In an isolator's snap mechanism, two sprung rollers ride over a four-pointed wheel. Design the sliding block that carries one roller; at two a switch we need 20,000 a year.

Measure along the slide from the wheel's axis. The greased nylon channel is 13.4 mm wide and 11 mm high, and runs from 11.5 mm to a wall at 36 mm. From 34.3 mm on, the housing's outer walls cut off its two corners at 45°, which leaves the end wall 10 mm wide. The steel roller is 7 mm across and 6 mm long, and turns on a 2 mm pin, 10 mm long, that stays fixed in the block. The roller's centre moves from 11.4 to 16.4 mm, and only the roller may touch the wheel.

The spring seats on the end wall. It is 9 mm across outside and 6.6 mm inside, and must be 18.8 mm long at rest, when it pushes with 53 N; at full lift it pushes with 82 N. The wheel also pushes the roller sideways, with an estimated 45 N. Expect -25 to +40 °C.

Sideways push on the roller would cock a short block in its channel, so two legs run back beside the spring and make the guided length 15.5 mm. They are 1.75 mm thick and leave 9.5 mm between them for the 9 mm spring. At full lift they still end 3.6 mm short of the end wall's plane, but their outer corners have only about 2 mm left, along the slide, before the slanted walls.

The spring's seat is 5.8 mm behind the pin, which gives the spring its 18.8 mm at rest. A tapered stub, 1.5 mm high, centres it.

The roller runs in a pocket 6.2 mm high, between cheeks 2.2 mm thick. The cheeks' nose has a 2.8 mm radius, so the 3.5 mm radius of the roller stands 0.7 mm proud and only steel meets the wheel. The pin is pressed into a 1.96 mm hole. At 82 N it bears on the cheeks with 82 / (2 x 1.9 x 2) = 11 MPa.

Acetal slides easily on nylon. The block is moulded, parted at half height, with a side core for the pocket.

The part in build123d (millimetres):

```python
"""Detent block. Carries a roller; the origin is the middle of its axle."""

from build123d import *

DRAFT, PLAY, ROOT_R = 0.6, 0.2, 0.5
WALL = 2
DETENT_H = 13
ROLLER_D = 7
ROLLER_L = 6
AXLE_D = 2
BLOCK_W, BLOCK_H, BLOCK_NOSE, BLOCK_FACE, BLOCK_SEAT, BLOCK_END = 13, DETENT_H - WALL - 2 * PLAY, 2.8, 0.5, 5.8, 16  # from the axle
SPRING_ROOM = 9.5


def between(x0, x1, y0, y1):
    return [(x0, y0), (x1, y0), (x1, y1), (x0, y1)]


def upright(part):
    """The faces along z, which take draft."""
    return part.faces().filter_by(lambda face: abs(face.normal_at().Z) < 1e-6)


def roller_pocket(length=ROLLER_D):
    with BuildPart() as pocket:
        with BuildSketch(Plane.ZY.offset(-ROLLER_D / 2 - 2 * PLAY)):
            RectangleRounded(ROLLER_L + PLAY, ROLLER_D + 3 * PLAY, ROOT_R)
        extrude(amount=length, taper=-DRAFT)
    return pocket.part


with BuildPart() as block:
    with BuildSketch():
        Circle(BLOCK_NOSE)
        Polygon(between(0, BLOCK_FACE, -BLOCK_NOSE, BLOCK_NOSE))
        Polygon(between(BLOCK_FACE, BLOCK_END, -BLOCK_W / 2, BLOCK_W / 2))
        Polygon(between(BLOCK_SEAT, BLOCK_END, -SPRING_ROOM / 2, SPRING_ROOM / 2), mode=Mode.SUBTRACT)
    extrude(amount=BLOCK_H / 2)
    draft(upright(block), Plane.XY, DRAFT)
    mirror(about=Plane.XY)
    with BuildSketch(Plane.YZ.offset(BLOCK_SEAT - 1)):
        Circle(3)
    extrude(amount=2.5, taper=10)
    add(roller_pocket(), mode=Mode.SUBTRACT)
    Hole(AXLE_D / 2 - 0.02)

result = block.part
```
